- Job: keep chips off a wedge that rises between two sliding fingers on top of a pneumatic gripper.
- Datum: gripper's top face z 0, gripper axis; mm.
- Gripper: top 32.5 wide in x, with M2.5 threads at x ±12.8, y 0.
- Fingers: 26 wide, z 0.3 to 16.8. Their inner ends stand at y ±5 shut and ±9 open.
- Jaws: carry the fingers; 18 wide in x, up to z 1.8 between the fingers. Their inner ends stand at y ±1 shut and ±5 open.
- Wedge: 10 thick in x, rising to z 6.8.
- Room: a workpiece carrier passes at z 19.3; rails stand at y ±12.5 when shut.
- No load beyond chips and coolant.
- Make 200 a year.

The fingers must slide while the space between them stays shut, so the hood is a short tunnel and the fingers are its end doors. At 23 mm long it still overlaps each open finger by 2.5 mm, and it stops 1 mm short of the closed rails.

Inside, it clears the fingers by 0.3 mm at the sides and above. A 1.5 mm roof brings the height to 18.6 mm, which leaves 0.7 mm under the carrier.

Between the fingers the side walls thicken inward to x ±9.4. That gives metal round two sunk M2.5 screws and still clears the jaws by 0.4 mm a side, and the wedge by 4.4 mm. It is hollowed from 6061 flat bar on a stub, faced off and anodised. At 200 a year that needs no tool of its own.

The model, in build123d:

```python
"""Hood."""

from build123d import *

CLEARANCE = {2.5: 2.9, 3: 3.4, 4: 4.5, 5: 5.5, 6: 6.6, 8: 9}  # ISO 273, medium
HEAD_SEAT = {2.5: 5, 3: 6.2, 4: 7.5, 5: 9.5, 6: 11, 8: 14}  # counterbores for ISO 4762
BREAK = 0.4
LEAD = 0.5
FINGER_W = 26
FINGER_BASE_T = 8
FINGER_LUG_H = 8.5
GRIP_W = 35.5
SHOULDER_R = 1.5
NECK_W = GRIP_W - 2 * SHOULDER_R
HOOD_L, HOOD_T, HOOD_R, HOOD_PLAY = 23, 1.5, 3.2, 0.3  # shuts the wedge in; the fingers slide in its ends
HOOD_BOSS = (9.4, 4)
HOOD_SCREW_X = 12.8
HOOD_HEAD_DEPTH = 6.2
HOOD_H = FINGER_BASE_T + FINGER_LUG_H + 2 * HOOD_PLAY + HOOD_T
UP, DOWN = (0, 0, 1), (0, 0, -1)
BOTH = (-1, 1)
BASE = (Align.CENTER, Align.CENTER, Align.MIN)


def drilled(points, into, d, depth, lead=0):
    """Holes that start at the points and run along `into`, with a 45 degree lead-in."""
    with Locations(*[Plane(p, z_dir=into) for p in points]):
        Cylinder(d / 2, depth, align=BASE, mode=Mode.SUBTRACT)
        if lead:
            Cone(d / 2 + lead, d / 2, lead, align=BASE, mode=Mode.SUBTRACT)


def counterbored(points, into, size, head_depth, through, lead=0):
    drilled(points, into, CLEARANCE[size], through)
    drilled(points, into, HEAD_SEAT[size], head_depth, lead)


def rounded(corners):
    """A polygon from (x, y, radius) corners."""
    with BuildSketch() as sketch:
        with BuildLine():
            Polyline(*[c[:2] for c in corners], close=True)
        make_face()
        for x, y, radius in corners:
            if radius:
                fillet(sketch.vertices().sort_by_distance((x, y, 0))[0], radius)
    face = sketch.sketch.face()
    return face if face.normal_at().Z > 0 else -face


def oblong(x0, x1, y0, y1, radius=0):
    return rounded([(x0, y0, radius), (x1, y0, radius), (x1, y1, radius), (x0, y1, radius)])


def prism(face, z0, z1, mode=Mode.ADD):
    extrude(Pos(0, 0, z0) * face, z1 - z0, dir=UP, mode=mode)


def rim(part, z):
    """The outer edges of the faces that lie at height z."""
    faces = part.faces().filter_by(Plane.XY).filter_by_position(Axis.Z, z - 0.01, z + 0.01)
    return [edge for face in faces for edge in face.outer_wire().edges()]


def hood_room():
    """The inside of the hood, drawn past both ends: as wide as a finger, and narrower between the screws."""
    wall, (x, y) = FINGER_W / 2 + HOOD_PLAY, HOOD_BOSS
    half = [(wall, -HOOD_L, 0), (wall, -y, HOOD_R), (x, -y, LEAD), (x, y, LEAD), (wall, y, HOOD_R), (wall, HOOD_L, 0)]
    return rounded(half + [(-x, -y, r) for x, y, r in half])


def hood_outline():
    return oblong(-NECK_W / 2, NECK_W / 2, -HOOD_L / 2, HOOD_L / 2)


with BuildPart() as hood:
    prism(hood_outline(), 0, HOOD_H)
    chamfer(rim(hood, HOOD_H), BREAK)
    prism(hood_room(), 0, HOOD_H - HOOD_T, Mode.SUBTRACT)
    counterbored([(s * HOOD_SCREW_X, 0, HOOD_H) for s in BOTH], DOWN, 2.5, HOOD_HEAD_DEPTH, HOOD_H)

result = hood.part
```
